- Job: stiffen the bow of a small rescue craft against slamming, and pass the pull of two lifting plates into the hull.
- Datum: centreline y = 0, base line z = 0, mm.
- Hull: 3 mm ASA. Its inner face runs from a keel flat (y ±11.7, z 31.5) to the chine (±156, 136.6, radius 6), then to the deck's underside (±158.4, 172). This is at the frame's forward face; with each mm further aft, the bottom lies 0.1 to 0.22 mm further out, and the sides 0.11 mm.
- Lifting plates: 18 wide, one each side at y ±143, each on two M5 bolts at z 142 and 158. Either may carry 1,472 N upward.
- A receiver 54 across hangs 14 under the deck on the centreline, and cables pass aft.
- Slam: 50 kPa on the bottom; the next frames stand 77 away.
- Bilge water must drain along the keel.
- 300 a year.

The frame must follow the hull closely, leave its middle open and hold four bolts. Everything lies in one plane, so I rout it from 6 mm ABS sheet, which bonds to the ASA hull and needs no mould. A laser would melt and char ABS this thick, and give off hydrogen cyanide. A 4 mm cutter passes the bolt holes, and leaves a 2 mm radius in the opening's two sharp corners.

It is an open U from deck to deck. Over the keel and bottom it is 32 mm deep, measured upright, which leaves the receiver and cables free. The sides are also about 32 mm wide, so each bolt hole has more than 13 mm of plastic towards the opening.

One plate's 1,472 N on two M5 bolts in 6 mm gives 1,472 / (2 x 5 x 6) = 25 MPa of bearing pressure. The holes are 5.5 mm.

The outline stands 0.1 mm inside the hull and deck for adhesive, but along the hull only at the forward face. The hull widens aft and the sheet's edge is square, so the gap grows to as much as 0.1 + 6 x 0.22 = 1.4 mm at the after face. The frame is therefore bonded with a gap-filling methacrylate adhesive. A half-round of 8 mm radius at the keel drains the bilge and leaves 24 mm of depth above it.

CAD program (CadQuery, mm):

```python
"""Third frame, drawn flat: x is the boat's y, y is its z, and the thickness runs aft along z from the forward face. In the tables, x runs aft from the bow."""

import math
import cadquery as cq

WALL = 3
KEEL_Z, SHEER_Z = 20, 172  # underside of the keel pad, top of the hull's flange
PARALLEL_X = 760  # the hull keeps one section aft of here
PAD_HALF, CHINE_Z, SHEER_HALF = 55, 58, 173
SIDE_FLARE = 4
CHINE_R = 9
HULL_ROWS = [(24, 149, 6, 160, 19), (40, 139, 6, 160, 36), (74, 116, 7, 159, 61), (141, 77, 7, 157, 94), (207, 55, 8, 156, 119), (300, 40, 9, 151, 144),
             (409, 28, 13, 134, 162), (475, 23, 19, 115, 167), (587, KEEL_Z, 37, 83, 172), (680, KEEL_Z, 51, 64, SHEER_HALF), (PARALLEL_X, KEEL_Z, PAD_HALF, CHINE_Z, SHEER_HALF)]
FRONT_STRAP, REAR_STRAP = (402, 321), (1080, 350)  # the first of each is the x of a pair of lifting plates; the second is not used here
BOND = 0.1
FORE_BULKHEAD_T = 6
FRAME_PITCH = 77
FRAME_DEPTH = 32
FRAME_SIDE = 18
ANCHOR_IN, ANCHOR_SIDE, ANCHOR_BOLT_ZS = 15, 32, (142, 158)  # a lifting plate stands so far inside the skin, on a frame this wide; 1472 N bear with 25 MPa on its bolts
CHAINPLATE_T = 3
CLEAR = {3: 3.4, 4: 4.5, 5: 5.5, 8: 9}  # clearance holes
Z = cq.Vector(0, 0, 1)
SIDES = -1, 1
FAR = 2000


def tan(degrees):
    return math.tan(math.radians(degrees))


def along(rows, x, level_end=True):
    """The columns of a table at x, on curves that pass through its rows and never overshoot them."""
    if level_end and x >= rows[-1][0]:
        return rows[-1][1:]
    k = min(max(sum(row[0] <= x for row in rows) - 1, 0), len(rows) - 2)
    step = rows[k + 1][0] - rows[k][0]
    t, values = (x - rows[k][0]) / step, []
    for column in range(1, len(rows[0])):
        rates = [(b[column] - a[column]) / (b[0] - a[0]) for a, b in zip(rows, rows[1:])]
        slopes = [rates[0], *(2 * p * q / (p + q) if p * q > 0 else 0 for p, q in zip(rates, rates[1:])), 0 if level_end else rates[-1]]
        values.append((1 + 2 * t) * (1 - t) ** 2 * rows[k][column] + t * t * (3 - 2 * t) * rows[k + 1][column] + t * (1 - t) * step * ((1 - t) * slopes[k] - t * slopes[k + 1]))
    return values


def hull_corners(x):
    """Middle of the keel, edge of its pad, chine and top of the side, to starboard."""
    keel, pad, chine, sheer = along(HULL_ROWS, x)
    top = SHEER_Z + 10
    return [cq.Vector(x, 0, keel), cq.Vector(x, pad, keel), cq.Vector(x, sheer - (SHEER_Z - chine) * tan(SIDE_FLARE), chine), cq.Vector(x, sheer + 10 * tan(SIDE_FLARE), top)]


def hull_section(x, inset):
    corners, moved = hull_corners(x), []
    runs = [b - a for a, b in zip(hull_corners(x - 0.1), hull_corners(x + 0.1))]
    for k in (1, 2, 3):
        a = runs[k].cross(corners[k] - corners[k - 1]).normalized()
        b, depth = (runs[k].cross(corners[k + 1] - corners[k]).normalized(), inset) if k < 3 else (Z, 0)
        det = a.y * b.z - a.z * b.y
        moved.append((corners[k].y + (inset * b.z - depth * a.z) / det, corners[k].z + (depth * a.y - inset * b.y) / det))
    return (
        cq.Workplane("XY")
        .polyline([(-y, z) for y, z in moved[::-1]] + moved)
        .close()
        .extrude(FORE_BULKHEAD_T)
        .edges("|Z and (not >Y)")
        .fillet(CHINE_R - inset)
    )


ANCHORS = [(x, side * round(along(HULL_ROWS, x)[3] - WALL - ANCHOR_IN)) for x, _ in (FRONT_STRAP, REAR_STRAP) for side in SIDES]


def floor_at(x, y):
    """Height of the hull's inner face."""
    _, pad, chine, _ = hull_corners(x)
    slope = (chine.z - pad.z) / (chine.y - pad.y)
    return max(pad.z + WALL, pad.z + (y - pad.y) * slope + WALL * math.hypot(1, slope))


FRAME_XS = [ANCHORS[0][0] + CHAINPLATE_T / 2 + k * FRAME_PITCH for k in range(-2, 3)]
x = FRAME_XS[2]
anchors = ANCHORS[:2]

section = hull_section(x, WALL + BOND)
opening = section.translate((0, FRAME_DEPTH, 0)).intersect(
    cq.Workplane("XY")
    .rect(2 * (along(HULL_ROWS, x)[3] - WALL - (ANCHOR_SIDE if anchors else FRAME_SIDE)), FAR)
    .extrude(FORE_BULKHEAD_T)
)
above = cq.Workplane("XY").center(0, SHEER_Z - BOND + SHEER_Z / 2).rect(FAR, SHEER_Z).extrude(FORE_BULKHEAD_T)
limber_hole = cq.Workplane("XY").center(0, floor_at(x, 0)).circle(8).extrude(FORE_BULKHEAD_T)
bolt_holes = (
    cq.Workplane("XY")
    .pushPoints([(y, z) for _, y in anchors for z in ANCHOR_BOLT_ZS])
    .circle(CLEAR[5] / 2)
    .extrude(FORE_BULKHEAD_T)
)
frame = section.cut(opening).cut(above).cut(limber_hole).cut(bolt_holes)

result = frame
```
